We need the soft outside of a right prosthetic foot, 270 mm long, that looks like a bare foot and pulls off for renewal.

Datum: the leg's axis, heights from the ground under the ball. The ball bears 134 mm ahead; the heel bears 30 mm behind, 10 mm up.

It holds a rigid unit in a 0.5 mm sock:

- a 42 mm column on the axis, its top 98.3 mm up;
- a nose 143 mm ahead, its top 29 mm up;
- a toe spring 44 mm wide, underside 14 mm up, reaching 183 mm ahead;
- a plate 20 × 28 mm, centred 86.5 mm ahead, down to 11 mm;
- a tail with a level ledge 54 mm up, from 33 to 45 mm behind.

A foam heel wedge, about 43 × 63 mm, rests 18 mm up and must stay put. A 0.5 mm knit lines the forefoot. Steps reach 1,350 N, in wet and dry. The heel gives up to 12 mm at heel strike, and the toes bend up to 30 degrees at push-off. The unit must not slip out in swing. 3,000 a year.

The shell must cushion, stretch over the unit and then hold it. I use integral-skin polyurethane foam at 0.35 g/cm³, foamed round a loose last, so sole and upper are one piece with no joint to open.

The ankle opening is 79 by 51 mm, wider than the 44 mm toe spring. Inside, a funnel leads the spring to a snug toe pocket. About 13 mm of foam lies under the ball, and about 8 mm under the wedge.

The wedge sits in a cup 1 mm a side smaller than itself. Above the tail a lip closes 9 mm over the ledge. It is formed 3.5 mm too low, so it presses the unit down and keeps doing so as the wedge settles.

The plate has its own recess; the sole is thinnest there, about 6 mm under the plate's middle and 4 mm at its rear end. Unloaded, that spot is only about 1 mm off the ground at the middle and 2 mm at the rear. The 13 mm of foam under the ball, with a modulus of about 1.5 MPa, gives 1 mm at some 250 N (1.5 × 1/13 × 44 × 50), so in a step of 1,350 N the thin spot bears too. It is not proved yet: a shell must be load-cycled at 1,350 N with the unit in it, and its sole checked for cuts and wear under the plate, before release. Toes and nails are formed in the same skin.

CAD program (CadQuery, mm):

```python
"""Shell."""

import math
import cadquery as cq

HEEL_HEIGHT = 10
BALL_Y, HEEL_Y = -134, 30  # where the sole bears
LEAN = math.degrees(math.atan2(HEEL_HEIGHT, HEEL_Y - BALL_Y))
STANCE = cq.Location((0, 0, BALL_Y * math.sin(math.radians(LEAN)))) * cq.Location((0, 0, 0), (1, 0, 0), -LEAN)
HEEL_STROKE = 12
RIM_Z = 96
SKIN_ROWS = [
    ((5, -53, RIM_Z), (4, 49, RIM_Z), (-37.5, 48), (31, 57), (43, 48, 39, 44)),
    ((5, -53.5, 90), (4, 52, 82), (-36.5, 49), (32.5, 55), (46, 48, 42, 47)),
    ((3, -60, 85), (3, 64.5, 42), (-36, 54), (35, 47), (62, 48, 54, 61)),
    ((2, -67, 81.5), (1, 58, 12), (-37, 53), (36, 40), (70, 48, 62, 76)),
    ((3, -73.5, 77), (0, 23, 7), (-38, 49), (37.5, 36), (70, 49, 70, 81)),
    ((5, -83.5, 68), (-6, -25, 13), (-40, 42), (38, 34), (62, 51, 70, 76)),
    ((10, -97.5, 57), (-9, -73, 5.5), (-42, 40), (37, 36), (54, 53, 70, 66)),
    ((12, -116, 47.5), (-3, -107, 1), (-47, 38), (40, 35), (52, 57, 72, 70)),
    ((14, BALL_Y, 42), (3, BALL_Y, -1.5), (-51, 39), (43, 38), (52, 61, 72, 70)),
]
TOE_SHARES = (0, 0.38, 0.6, 0.8, 1)  # how the four lesser toes divide the outer quarter of a section
TOE_VALLEYS = [
    [(-51.5, -144, 16, 16), (-36, -146, 25.5, 2.5), (-20.5, -149, 31, 1), (-2.5, -152, 34.5, 0.5), (14.5, -154, 36.5, 0.5), (44.5, -155, 15.5, 15.5)],
    [(-51, -150, 14.5, 14.5), (-37.5, -154, 21.5, 4), (-21.5, -161, 27, 2.5), (-3.5, -167, 28.5, 2.5), (18, -170, 28, 3), (44.5, -173, 16, 16)],
    [(-49, -156, 12.5, 12.5), (-37.5, -161, 17.5, 5.5), (-22.5, -172, 21.5, 4.5), (-7, -183, 22.5, 5), (13, -189, 24, 6), (43, -190, 16, 16)],
    [(-48.5, -159, 11.5, 11.5), (-37.5, -164, 13.5, 8), (-24.5, -180, 15.5, 7.5), (-9.5, -190, 17.5, 9), (10, -197, 19.5, 11), (42.5, -194, 16, 16)],
]
TOE_CROWNS = [(23, 29, 33, 35.5, 35), (22.5, 28, 32, 33, 32), (19, 23.5, 26.5, 28, 32.5), (13, 14, 16.5, 19, 25)]
TOE_PADS = [(5, 2, 1, 0.5, 2), (5, 3, 2, 2, 2.5), (5, 3.5, 3.5, 4, 4.5), (8, 7, 7.5, 8, 9.5)]
TOE_TIPS = (-165.5, -179, -194.5, -203, -209)
TOE_FLANKS = (0.33, 0.18, 0.09, 0.02)  # by row: 0.33 is a flat arch, 0 has upright flanks
TOE_REACH = (0, 0, 0.3, 1)  # by row: how far the arches lean out to the tips
TOE_IN = 0.15  # slope at which the two sides run in toward the tips
TIP_LAND = 0.08  # share of the tips' height that is left as a land at the mould's seam
NAILS = [
    ((-42.5, -162.5, 16), 6, 6.5, 52),
    ((-29.5, -176, 16.5), 7, 8, 52),
    ((-16, -190.5, 19), 8.5, 10, 46),
    ((1, -197.5, 22), 12.5, 11.5, 40),
    ((28.5, -196.5, 30), 18, 15.5, 20),
]
NAIL_GROOVE, NAIL_PIVOT = 0.07, 5  # the groove's width as a share of the nail's; nail and groove are the toe's own skin, shrunk toward a point this far under it
NAIL_SCALE, GROOVE_SCALE = 0.97, 0.84
OPENING = ((3, -40, RIM_Z), (3.5, 39, RIM_Z), (-27, 48), (24, 53), (42, 48, 36, 50))
LOFT_STEPS = 5  # sections of a loft for each row
LINER_T, LINER_Y = 0.5, -58  # from the toes back to here a knit is foamed into its inner face, against tearing and the keel's rub
SHELF_Y, SHELF_Z = 38, 86  # the shelf at the back of the opening is the top of the heel lip
HEEL_LIP_Y, HEEL_LIP_R, HEEL_LIP_RAMP = 36, 18, 5  # the lip closes over the keel's tail, and runs out at the sides; a ramp leads the shoehorn past it
HEEL_LIP_SQUEEZE = 3.5  # the lip is drawn free, this far into the tail: it is the spring that keeps the shell tight as the heel insert settles
THROAT_Z = SHELF_Z - HEEL_LIP_RAMP  # the opening ends here, on the ceiling of the hollow
TAIL_SWING, TAIL_BACKING, CUP_Z, HOLLOW_R = 2.5, 6, 27, 2  # room for the keel's stroke behind the tail, under its backing and over the insert's cup
VAULT = [
    (-183.5, 0, 0, 22.5, 2, (10, 16.7), (90, 95)),
    (-167, 0, -22.5, 23, 2, (8, 21), (52, 90)),
    (-152, 0, -23, 23.5, 3, (8, 28), (62, 85)),
    (-137, 0, -23.5, 24, 6, (7, 32), (90, 84)),
    (-121, 0, -25, 27, 9, (7, 36.5), (75, 70)),
    (-106, 0, -26, 27, 12, (6, 43), (70, 66)),
    (-92, 0, -27, 27, 14, (4, 52), (63, 58)),
    (-72, 0.5, -28, 25, 14, (1, 69), (54, 48)),
    (-52, 5, -28, 24.5, 16, (1, 82), (56, 48)),
    (-28, 8, -28, 24.5, 22, (1, 90), (68, 64)),
    (-6, 10, -20, 20, 24, (0, 96), (85, 85)),
]
BELT_Z = 14
PLY_T = 2
SCREW_YS = (-93, -80)
PLATE_W = 20
PLATE_L = 28
PLATE_T = 3
PLATE_CORNER = 8
PLATE_PLAY = 0.5
PLATE_Y = sum(SCREW_YS) / 2
PLATE_Z = BELT_Z - PLATE_T
KEEL_W = 43
PAD_Z = BELT_Z + 2 * PLY_T
TAIL_Y = 45
TAIL_Z = 45
TAIL_H = 9
RAMP_Y = -72
LEDGE_Z = TAIL_Z + TAIL_H
RAMP_SLOPE = (TAIL_Z - PAD_Z) / (TAIL_Y - RAMP_Y)
RAMP = cq.Plane((0, RAMP_Y, PAD_Z), (1, 0, 0), (0, -RAMP_SLOPE, 1))  # the keel's sloping underside, which the heel insert's top meets
WEDGE_Z, WEDGE_FRONT_Y, WEDGE_CORNER, WEDGE_BACK_R, WEDGE_EDGE_R, WEDGE_DRAFT = 18, -18, 10, 21, 3, 3
WEDGE_GRIP = 1  # a side: the insert is so much larger than its cup in the shell's heel, which holds it all round
SOCK_T = 0.5
WEDGE_SQUEEZE = 0.8  # it is drawn free, this far into sock and keel; with the heel lip's squeeze that is the preload
WEDGE_TOP = cq.Workplane(RAMP).workplane(offset=WEDGE_SQUEEZE - SOCK_T).plane
FLOOR_Z = BELT_Z - SOCK_T
SPAN = 1000  # more than the whole foot


def above(plane):
    """All the room on the upper side of a plane."""
    return cq.Workplane(plane).box(SPAN, SPAN, SPAN, centered=(True, True, False))


def piece_of(arc, start, end):
    """The part of a cubic arc between two shares of its run."""
    def pole(*shares):
        points = arc
        for share in shares:
            points = [a + (b - a) * share for a, b in zip(points, points[1:])]
        return points[0]
    return [pole(start, start, start), pole(start, start, end), pole(start, end, end), pole(end, end, end)]


def foot_section(row, shares=(0, 1)):
    """A section as cubic arcs, the upper ones and then the lower ones, each from the outer to the inner side."""
    instep, sole, *sides, fullness = row
    instep, sole, arcs = cq.Vector(instep), cq.Vector(sole), []
    outer, inner = (cq.Vector(x, *(sole + (instep - sole) * (share / 100)).toTuple()[1:]) for x, share in sides)

    def quarter(side, apex, full):
        corner = cq.Vector(side.x, apex.y, apex.z)
        return [side, side + (corner - side) * (full / 100), apex + (corner - apex) * (full / 100), apex]

    for apex, full in ((instep, fullness[:2]), (sole, fullness[2:])):
        arcs += [piece_of(quarter(outer, apex, full[0]), *span) for span in zip(shares, shares[1:])]
        arcs.append(quarter(inner, apex, full[1])[::-1])
    return arcs


def toe_sections(valleys, crowns, pads, tips, flanks):
    """Sections through the toes: an arch over each from valley to valley, and one under it. The last is the land round the tips."""
    sections, notches = [], [valley[1] for valley in valleys[-1]]
    for row, over, under, flank, reach in zip(valleys, crowns, pads, flanks, TOE_REACH):
        arcs = []
        for column, heights in ((2, over), (3, under)):
            ends = [cq.Vector(*valley[:2], valley[column]) for valley in row]
            for toe, (a, b) in enumerate(zip(ends, ends[1:])):
                rise = cq.Vector(0, 0, (heights[toe] - (a.z + b.z) / 2) * 4 / 3)
                front, poles = (8 * tips[toe] - notches[toe] - notches[toe + 1]) / 6, []
                for near, far, side in ((a, b, -(toe == 0)), (b, a, +(toe == 4))):
                    pole = near + (far - near) * (0 if side else flank) + rise
                    poles.append(pole + cq.Vector(side * TOE_IN, 1, 0) * ((front - pole.y) * reach))
                arcs.append([a, *poles, b])
        sections.append(arcs)
    land = [[p + (q - p) * ((1 - TIP_LAND) / 2) for p, q in zip(arc, facing)] for arc, facing in zip(arcs, arcs[5:] + arcs[:5])]
    return sections + [land]


def on_rail(poles, t):
    """The point at t on the cubic B-spline that the poles control; it runs from the first pole to the last."""
    spans = len(poles) - 3
    knots = [0] * 3 + list(range(spans + 1)) + [spans] * 3
    first = min(int(t), spans - 1)
    points = poles[first:first + 4]
    for level in (1, 2, 3):
        points = [
            a + (b - a) * ((t - knots[i]) / (knots[i + 4 - level] - knots[i]))
            for i, (a, b) in enumerate(zip(points, points[1:]), first + level)
        ]
    return points[0]


def foot_loft(rows, toes):
    """One smooth solid from the ankle to the toes' tips, through close-set sections on the rails that rows and toes control."""
    sections = [foot_section(row, TOE_SHARES) for row in rows] + toe_sections(*toes)
    spans, wires = len(sections) - 3, []
    rails = [list(zip(*arcs)) for arcs in zip(*sections)]
    for step in range(spans * LOFT_STEPS + 1):
        edges = [cq.Edge.makeBezier([on_rail(poles, step / LOFT_STEPS) for poles in arc]) for arc in rails]
        upper, lower = edges[:5], edges[5:]
        wires.append(cq.Wire.assembleEdges(upper + lower[::-1]))
    sides = [face for face in cq.Solid.makeLoft(wires).Faces() if len(face.Edges()) == 4]
    lands = [cq.Face.makeRuledSurface(*pair) for pair in zip(upper, lower)]
    return cq.Solid.makeSolid(cq.Shell.makeShell([cq.Face.makeFromWires(wires[0]), *sides, *lands]))


def nail_cutter(last, centre, width, length, slope):
    """What is taken off a toe to leave a domed nail in its groove."""
    plane = cq.Plane(cq.Location(centre, (1, 0, 0), slope))
    pivot = plane.origin - plane.zDir * NAIL_PIVOT
    w, l, groove = width / 2, length / 2, NAIL_GROOVE * width
    outline = [(-w, -l, 0.4 * w), (w, -l, 0.4 * w), (w, l, 0.92 * w), (-w, l, 0.92 * w)]

    def shrunk(scale):
        return last.translate(pivot * -1).scale(scale).translate(pivot)

    nail = (
        cq.Workplane(plane).workplane(offset=-w)
        .placeSketch(rounded(grown(outline, -groove / 2)))
        .extrude(2 * w)
        .intersect(shrunk(NAIL_SCALE))
    )
    return (
        cq.Workplane(plane).workplane(offset=-0.8 * w)
        .placeSketch(rounded(grown(outline, groove / 2)))
        .extrude(1.6 * w)
        .cut(shrunk(GROOVE_SCALE))
        .cut(nail)
    )


def skin():
    """The foot's outer shape, with its five nails and the two treads that it stands on."""
    last = foot_loft(SKIN_ROWS, (TOE_VALLEYS, TOE_CROWNS, TOE_PADS, TOE_TIPS, TOE_FLANKS))
    foot = last.cut(*[nail_cutter(last, *nail).val() for nail in NAILS])
    return cq.Workplane(obj=foot).intersect(above(cq.Plane(STANCE.inverse)))


def rounded(corners):
    """A flat outline through (u, v, radius) corners."""
    points = [corner[:2] for corner in corners]
    outline = cq.Sketch().polygon(points + points[:1])
    for u, v, radius in corners:
        if radius:
            outline = outline.reset().vertices(cq.NearestToPointSelector((u, v, 0))).fillet(radius)
    return outline.reset()


def grown(corners, by):
    """The corners of an oblong outline that is centred on u = 0, larger all round."""
    middle = sum(v for _, v, _ in corners) / len(corners)
    return [(u + math.copysign(1, u) * by, v + math.copysign(1, v - middle) * by, radius + by) for u, v, radius in corners]


def plan(front_y, front_r, back_y, back_r):
    """The corners of an outline of the keel's width."""
    return [(-KEEL_W / 2, front_y, front_r), (KEEL_W / 2, front_y, front_r), (KEEL_W / 2, back_y, back_r), (-KEEL_W / 2, back_y, back_r)]


def heel_plan(back=0):
    return plan(WEDGE_FRONT_Y, WEDGE_CORNER, TAIL_Y + back, WEDGE_BACK_R)


def wedge(side=0):
    """The heel insert's shape, larger by so much at its sides."""
    return (
        cq.Workplane(origin=(0, 0, TAIL_Z + WEDGE_SQUEEZE))
        .placeSketch(rounded(grown(heel_plan(), side)))
        .extrude(WEDGE_Z - TAIL_Z - WEDGE_SQUEEZE, taper=WEDGE_DRAFT)
        .faces("<Z").edges().fillet(WEDGE_EDGE_R)
        .cut(above(WEDGE_TOP))
    )


def over_plate(side, under):
    """The clamp plate's shape, larger by so much at its sides and under it."""
    return (
        cq.Workplane(origin=(0, PLATE_Y, PLATE_Z - under))
        .box(PLATE_W + 2 * side, PLATE_L + 2 * side, PLATE_T + under + PLY_T, centered=(True, True, False))
        .edges("|Z").fillet(PLATE_CORNER + side)
    )


def smooth_face(edges):
    """A flat face whose outline runs on as one curve wherever its edges meet smoothly."""
    return cq.Face.makeFromWires(cq.Wire.assembleEdges(edges)).clean()


def opening():
    """The outline of the ankle opening."""
    edges = [cq.Edge.makeBezier([cq.Vector(pole.x, pole.y, 0) for pole in arc]) for arc in foot_section(OPENING)]
    return cq.Sketch().face(smooth_face(edges))


def well():
    """The ankle opening, with the shelf and ramp of the heel lip."""
    lip = (
        cq.Workplane("YZ", origin=(-KEEL_W, 0, 0))
        .polyline([(HEEL_LIP_Y, CUP_Z), (TAIL_Y, CUP_Z), (TAIL_Y, SHELF_Z), (SHELF_Y, SHELF_Z), (HEEL_LIP_Y, THROAT_Z + 1)])
        .close()
        .extrude(2 * KEEL_W)
    )
    return (
        cq.Workplane(origin=(0, 0, THROAT_Z - 1))
        .placeSketch(opening())
        .extrude(RIM_Z + 2 - THROAT_Z)
        .cut(lip)
    )


def vault(by=0):
    """The hollow of the forefoot and instep, larger all round by so much: arches on a flat floor."""
    wires = []
    for y, rise, outer, inner, height, (crown_x, crown_z), fullness in VAULT:
        floor, side_z, top = FLOOR_Z + rise - by, FLOOR_Z + rise + height, crown_z + by
        section_y = y - by * (y == VAULT[0][0])
        edges, feet = [], []
        for x, way, full in ((outer - by, 1, fullness[0] / 100), (inner + by, -1, fullness[1] / 100)):
            feet.append((x + way * min(height / 2 + by, 3 * HOLLOW_R), floor))
            for poles in (
                [feet[-1], (x, floor), (x, side_z)],
                [(x, side_z), (x, side_z + (top - side_z) * full), (crown_x + (x - crown_x) * full, top), (crown_x, top)],
            ):
                edges.append(cq.Edge.makeBezier([cq.Vector(u, section_y, v) for u, v in poles]))
        edges.append(cq.Edge.makeLine(*[cq.Vector(u, section_y, v) for u, v in feet]))
        wires.append(smooth_face(edges).outerWire())
    return cq.Workplane(obj=cq.Solid.makeLoft(wires, True))


def heel_room():
    """Where the keel's column and tail go, and the heel insert bulges. Its sides are the cheeks that hold the keel; its step is the heel lip."""
    back_y, lip_z = TAIL_Y + SOCK_T, LEDGE_Z + SOCK_T - HEEL_LIP_SQUEEZE
    side = rounded([
        (-KEEL_W, CUP_Z, 0), (back_y + TAIL_SWING + 1, CUP_Z, 0), (back_y + TAIL_SWING + 1, TAIL_Z - HEEL_STROKE, 0),
        (back_y, LEDGE_Z - TAIL_BACKING, 0), (back_y, lip_z, HOLLOW_R), (-KEEL_W, lip_z, 0),
    ])
    around = cq.Workplane().placeSketch(rounded(grown(heel_plan(TAIL_SWING), SOCK_T))).extrude(RIM_Z)
    column = (
        cq.Workplane(origin=(0, 0, TAIL_Z))
        .placeSketch(rounded(grown(plan(WEDGE_FRONT_Y, WEDGE_CORNER, HEEL_LIP_Y - SOCK_T, HEEL_LIP_R), SOCK_T)))
        .extrude(RIM_Z - TAIL_Z)
    )
    return (
        cq.Workplane("YZ", origin=(-KEEL_W, 0, 0))
        .placeSketch(side)
        .extrude(2 * KEEL_W)
        .intersect(around)
        .union(column)
    )


def hollow():
    """The shape of the shell's last: vault, heel room, the cup for the heel insert and the recess for the clamp plate."""
    return (
        vault()
        .union(heel_room())
        .union(wedge(-WEDGE_GRIP))
        .union(over_plate(SOCK_T + PLATE_PLAY, SOCK_T))
        .cut(above(cq.Plane.XY(origin=(0, 0, THROAT_Z))))
    )


def lined_last():
    """The last with the knit pulled over its forepart."""
    return (
        vault(LINER_T)
        .union(over_plate(SOCK_T + PLATE_PLAY + LINER_T, SOCK_T + LINER_T))
        .intersect(above(cq.Plane.XZ(origin=(0, LINER_Y, 0))))
        .union(hollow())
    )


shell = skin().cut(lined_last().union(well()))

result = shell
```
